Each drive wheel of a robotic mower is plastic and needs a core that takes torque from a steel axle. Measured from the axle's shoulder, the last 9.5 mm inboard are 12 mm in diameter with two flats 9 mm apart; outboard an M8 thread follows, with a 16 mm washer and a nut. The wheel's outer web face lies 3 mm outboard of the shoulder, and its 27 mm barrel starts 9 mm inboard. A stalled wheel sees 5 N m, in both directions, in wet grass and fertiliser. With two per mower, 60,000 are needed a year.

If the flats drove the plastic directly, 5 N m would press on it with over 50 MPa at their edges, and it would creep loose. A metal core spreads the load.

At 60,000 a year, sintered stainless steel gives the shape without machining, since every contour runs along the axis. Eight teeth, 22 mm across, pass the torque on: 5 N m / 10 mm / 8 = 63 N a tooth, or about 5 MPa on its flank. A 26 mm flange, 2.5 mm thick and buried in the moulding, keeps the core from being pulled out.

The socket has 0.1 mm of play on the axle and a lead-in. Its 3 mm end wall, with an 8.4 mm hole, is clamped between shoulder and washer, steel on steel, so the nut's grip doesn't depend on plastic.

The model, in FreeCAD:

```python
"""Wheel hub."""

import math

import FreeCAD as App
import Part
from FreeCAD import Vector

WEB_Z = (15, 18)
HUB_Z = 6
WHEEL_HUB = dict(teeth=8, root=9, tip=11, flange=13, hole=8.4, z=(12.5, 15))  # sintered and moulded in; z: its flange, whose top is level with the axle's shoulder
AXLE_D = 12
AXLE_FLATS = 9


def polar(radius, degrees):
    return radius * math.cos(math.radians(degrees)), radius * math.sin(math.radians(degrees))


def outline(corners, z):
    """A closed wire through corners (x, y, radius)."""
    points = [Vector(x, y, z) for x, y, radius in corners]
    bends = []
    for k, p in enumerate(points):
        a = (p - points[k - 1]).normalize()
        b = (points[(k + 1) % len(points)] - p).normalize()
        radius = corners[k][2]
        half = a.getAngle(b) / 2
        reach = radius * math.tan(half)
        middle = p + (b - a).normalize() * (radius / math.cos(half) - radius)
        bends.append([p - a * reach, middle, p + b * reach])
    edges = []
    for bend, following in zip(bends, bends[1:] + bends[:1]):
        edges.append(Part.Arc(*bend).toShape())
        edges.append(Part.LineSegment(bend[-1], following[0]).toShape())
    return Part.Wire(edges)


def oblong(x, y, z):
    """A rectangular wire reaching x and y to each side of the axis."""
    return Part.makePolygon([Vector(-x, -y, z), Vector(x, -y, z), Vector(x, y, z), Vector(-x, y, z), Vector(-x, -y, z)])


def rod(z, d, length):
    return Part.makeCylinder(d / 2, length, Vector(0, 0, z))


def hub_teeth():
    """The outline of the wheel's hub, whose teeth carry the torque into the rim."""
    count, root, tip = WHEEL_HUB["teeth"], WHEEL_HUB["root"], WHEEL_HUB["tip"]
    return [(*polar(r, 360 * (k + part) / count), 0.8) for k in range(count) for r, part in ((root, -0.3), (tip, -0.17), (tip, 0.17), (root, 0.3))]


def hub_socket(low, high):
    """The room for the axle's two flats."""
    half = AXLE_FLATS / 2 + 0.05
    flats = Part.makeBox(2 * half, 2 * AXLE_D, high - low, Vector(-half, -AXLE_D, low))
    return rod(low, AXLE_D + 0.1, high - low).common(flats)


def hub_body():
    low, high = WHEEL_HUB["z"]
    teeth = Part.Face(outline(hub_teeth(), HUB_Z)).extrude(Vector(0, 0, WEB_Z[1] - HUB_Z))
    return teeth.fuse(rod(low, 2 * WHEEL_HUB["flange"], high - low)).removeSplitter()


def hub_hole():
    """The socket with its lead-in, and the hole for the thread."""
    half = AXLE_FLATS / 2 + 0.05
    flats = Part.makeLoft([oblong(half + 0.5, AXLE_D + 0.5, HUB_Z), oblong(half, AXLE_D, HUB_Z + 0.5)], True, True)
    lead = flats.common(Part.makeCone((AXLE_D + 1.1) / 2, (AXLE_D + 0.1) / 2, 0.5, Vector(0, 0, HUB_Z)))
    thread = rod(HUB_Z, WHEEL_HUB["hole"], WEB_Z[1] - HUB_Z)
    return hub_socket(HUB_Z, WHEEL_HUB["z"][1]).multiFuse([lead, thread]).removeSplitter()


def make_wheel_hub():
    """The nut clamps its end wall on the axle's shoulder, steel on steel."""
    return hub_body().cut(hub_hole()).removeSplitter()


result = make_wheel_hub()
Part.show(result)
```
